A small end stop is needed for the linear guides on a drone dock's landing pad, 2,400 a year. It stands on the flat side of an aluminium frame tube, over an M5 threaded insert in line with the rail. From that face, the guide's carriage occupies heights of 3 to 13 mm and is 27 mm wide; it must come to rest with its end face 10 mm from the insert's axis. The carriage straddles its rail, which is 12 mm wide and 8 mm high and ends at the same 10 mm. The drive creeps up to the stop but can push with 400 N if a switch fails. The place is damp, and the screw is a socket cap screw with a head 8.5 mm wide and 5 mm high.

A round stop works at any angle, so nobody has to align it. It is turned from 6061 rod, 20 mm in diameter, which puts its side exactly 10 mm from the screw's axis.

The height is 10 mm. A round stop meets the carriage's flat end only in the middle, and there the carriage begins above the rail, at 8 mm, so the two meet over 2 mm. At the aluminium's yield of about 275 MPa, 400 N presses a flat 0.7 mm wide into the stop's side; that is less than 0.01 mm deep, and the carriage still rests in its place.

A 10 mm counterbore takes the screw head down to a seat 3 mm above the frame. The head ends at 8 mm, below the rim, and the carriage can only touch the stop itself. A wall of 5 mm remains around the counterbore.

The screw's clamping force holds the stop in place: about 3 kN at a friction of 0.2 resists 600 N, against 400 from the drive. The bore is 5.5 mm. Anodising protects it in damp air.

The model, in FreeCAD:

```python
"""Rail stop."""

import FreeCAD as App
import Part
from FreeCAD import Vector

STOP_D, STOP_H, STOP_SEAT = 20, 10, 3
CLEAR = {3: 3.4, 4: 4.5, 5: 5.5, 6: 6.6, 8: 9}

stop = Part.makeCylinder(STOP_D / 2, STOP_H)
stop = stop.cut(Part.makeCylinder(CLEAR[5] / 2, STOP_H))
stop = stop.cut(Part.makeCylinder(10 / 2, STOP_H - STOP_SEAT, Vector(0, 0, STOP_SEAT)))

result = stop
Part.show(result)
```
